The steering drive at the right rear corner of a field robot needs upright walls round it, against mud and hosing, that come away with their roof for service. From the steering axis, with u outward along the arm, v across it and z up from the soil, the arm's end plate and the drive need 100 mm all round; a pan below, at z = 1,035, offers M5 nuts behind outer wall faces at u = -100, v = ±160, z = 1,065, and at u = 98, v = ±130, z = 1,185, the latter facing about 47 degrees off the arm. The roof meets the walls at z = 1,270 where u = 65, rises 6 degrees toward the body and falls to z = 1,195 at u = 185, and the walls must stop just short of the body's sloping side and upright end. The arm stands at 45 degrees to both: the side is 160 mm inboard of the steering axis at z = 1,035 and 250 mm at z = 1,475, and the end is 20 mm forward of the axis; 40 are needed yearly.

Five upright faces go round the drive: two sides, two slanted cheeks and a nose. I fold them from one strip of 2 mm aluminium 5052-H32, so the four corners that face outward are bends and need no weld.

The sides stand at v = ±160, which leaves about 58 mm inside, beside the arm's plate, for cables. From u = 65 the cheeks close in to a 100 mm wide nose at u = 185. That puts them square to the pan's slanted nuts, so those screws seat flat.

The top edges follow the roof and are welded to it. One inner end is cut to the body's sloping side and the other to its upright end, each with a 2.5 mm gap at the outer face. The cut is square to the sheet, which meets the body at 45 degrees, so the inner edge comes 1.4 mm nearer and leaves only about 1.1 mm. The cover is therefore drawn some 5 mm outward along the arm before it is lifted, so that it scrapes no paint. The bottom edge is straight, at the level of the pan.

Four 5.5 mm holes are the only fixings, all reached from outside. The laser cuts the slanted end and the holes in the flat, and the cover is powder coated after welding.

The part in FreeCAD (millimetres):

```python
"""Corner skirt."""

from math import atan2, cos, degrees, radians, sin, tan

import FreeCAD as App
import Part
from FreeCAD import Vector

track, wheelbase = 1900, 2100
arm_angle = 45
clear = {3: 3.4, 4: 4.5, 5: 5.5, 6: 6.6, 8: 9, 10: 11, 12: 13.5, 16: 17.5}  # ISO 273 medium
skin = 2
deck_z = 1475
skirt_z = 1035
deck_half = 700
skirt_half = 790
body_end = 1030
cover_half, cover_top_half, cover_nose, cover_nose_half, cover_cheek = 160, 80, 185, 50, 65
cover_nose_z, cover_shoulder_z, cover_fall, cover_chamfer, cover_gap = 1195, 1270, 6, 30, 2.5
pan_screw_u = -100
pan_screw_z = 1065
cheek_screw = 45
cheek_screw_z = 1185
Y, Z = Vector(0, 1, 0), Vector(0, 0, 1)


def side_x(z):
    """Half the body's width at height z."""
    return skirt_half - (z - skirt_z) * (skirt_half - deck_half) / (deck_z - skirt_z)


def outline(points):
    return Part.Face(Part.makePolygon([*points, points[0]]))


def area_vector(loop):
    return sum((a.cross(b) for a, b in zip(loop, loop[1:] + loop[:1])), Vector())


def flanged(t, facets, parents, neighbours=()):
    """Sheet metal on the outer faces of a shell. facets: corner points, anticlockwise from outside. Facet k + 1 is folded from
    facet parents[k]; other edges that facets share with each other or with neighbours are open corners, to be welded."""
    r = t
    loops = [*facets, *neighbours]
    normals = [area_vector(loop).normalize() for loop in loops]
    folds = [(k + 1, parent) for k, parent in enumerate(parents)]
    walls, tangents = [], {}
    for i, loop in enumerate(facets):
        lines = []
        for a, b in zip(loop, loop[1:] + loop[:1]):
            way, back, fold = (b - a).normalize(), 0, None
            for j, other in enumerate(loops):
                if j == i:
                    continue
                for c, d in zip(other, other[1:] + other[:1]):
                    apart = max((p - a).cross(way).Length for p in (c, d))
                    overlap = min((c - a).dot(way), (b - a).Length) - max((d - a).dot(way), 0)
                    if apart < 0.01 and overlap > 1:
                        half = tan(normals[i].getAngle(normals[j]) / 2)
                        convex = normals[i].cross(normals[j]).dot(way) > 0
                        if (i, j) in folds or (j, i) in folds:
                            fold = j
                            back = (r + t * convex) * half
                        else:
                            fold = None
                            back = t * half + 0.2 * (j < len(facets))
            lines.append((a + normals[i].cross(way) * back, way, fold))
        corners = []
        for (p, u, _), (q, v, _) in zip(lines[-1:] + lines, lines):
            corners.append(p + u * ((q - p).cross(v).dot(normals[i]) / u.cross(v).dot(normals[i])))
        for (_, _, fold), a, b in zip(lines, corners, corners[1:] + corners[:1]):
            if fold is not None:
                tangents[i, fold] = a, b
        walls.append(outline(corners).extrude(normals[i] * -t))
    for child, parent in folds:
        (a, b), (c, d), n = tangents[parent, child], tangents[child, parent], normals[parent]
        way, hinge = (b - a).normalize(), n.cross(normals[child]).normalize()
        a, b = a + way * max((d - a).dot(way), 0), a + way * min((c - a).dot(way), (b - a).Length)
        centre = a + n * (-(r + t) if hinge.dot(way) > 0 else r)
        profile = outline([a, b, b - n * t, a - n * t])
        walls.append(profile.revolve(centre, hinge, degrees(n.getAngle(normals[child]))))
    return walls[0].multiFuse(walls[1:]).removeSplitter()


nose_slope = Vector(cover_shoulder_z - cover_nose_z, 0, cover_nose - cover_cheek).normalize()
cheek_way = Vector(cover_nose - cover_cheek, cover_nose_half - cover_half, 0).normalize()
cover_plan = [(-600, -cover_half), (cover_cheek, -cover_half), (cover_nose, -cover_nose_half), (cover_nose, cover_nose_half), (cover_cheek, cover_half), (-600, cover_half)]


def cheek_face(side, at, z):
    """A point on a cheek and the cheek's normal."""
    return Vector(cover_cheek + cheek_way.x * at, side * (cover_half + cheek_way.y * at), z), Vector(-cheek_way.y, side * cheek_way.x, 0)


cover_screws = [(Vector(pan_screw_u, s * cover_half, pan_screw_z), Y * s) for s in (-1, 1)] + [cheek_face(s, cheek_screw, cheek_screw_z) for s in (-1, 1)]


def arm_place(sx, sy):
    """At a steering axis on the floor, x outward along the arm."""
    angle = degrees(atan2(sy * sin(radians(arm_angle)), sx * cos(radians(arm_angle))))
    return App.Placement(Vector(sx * track / 2, sy * wheelbase / 2, 0), App.Rotation(Z, angle))


def cover_facets():
    """Roof (top, two chamfers, nose) and skirt (five upright faces) of the right rear corner cover, trimmed to the body."""
    fall, lean = tan(radians(cover_fall)), tan(radians(cover_chamfer))
    shoulder = Vector(cover_cheek, 0, cover_shoulder_z)
    roof = [
        (shoulder + Z * ((cover_half - cover_top_half) * lean), Vector(fall, 0, 1).normalize()),
        *[(shoulder + Y * (s * cover_half), Vector(fall, s * lean, 1).normalize()) for s in (-1, 1)],
        (shoulder, nose_slope),
    ]
    walls = [(Vector(*a, 0), Vector(b[1] - a[1], a[0] - b[0], 0).normalize()) for a, b in zip(cover_plan, cover_plan[1:])]

    hull = outline([Vector(x, y, skirt_z) for x, y in cover_plan]).extrude(Z * (deck_z - skirt_z))
    for at, normal in roof:
        above = Part.makeBox(4000, 4000, 2000, Vector(-2000, -2000, 0))
        above.Placement = App.Placement(at, App.Rotation(Z, normal))
        hull = hull.cut(above)
    flank = [(0, skirt_z - 10), (side_x(skirt_z - 10) + cover_gap, skirt_z - 10), (deck_half + cover_gap, deck_z), (0, deck_z)]
    body = outline([Vector(x, -body_end - cover_gap, z) for x, z in flank]).extrude(Y * (2 * body_end))
    body.Placement = arm_place(1, -1).inverse()
    hull = hull.cut(body).removeSplitter()

    def corners(at, normal):
        face = max((f for f in hull.Faces if all(abs((v.Point - at).dot(normal)) < 0.01 for v in f.Vertexes)), key=lambda f: f.Area)
        points = [v.Point for v in face.OuterWire.OrderedVertexes]
        return points if area_vector(points).dot(normal) > 0 else points[::-1]

    return [corners(*p) for p in roof], [corners(*p) for p in walls]


roof, skirt = cover_facets()
part = flanged(skin, skirt, [0, 1, 2, 3], roof)
for at, normal in cover_screws:
    part = part.cut(Part.makeCylinder(clear[5] / 2, 3 * skin, at + normal * skin, normal * -1))

result = part
Part.show(result)
```
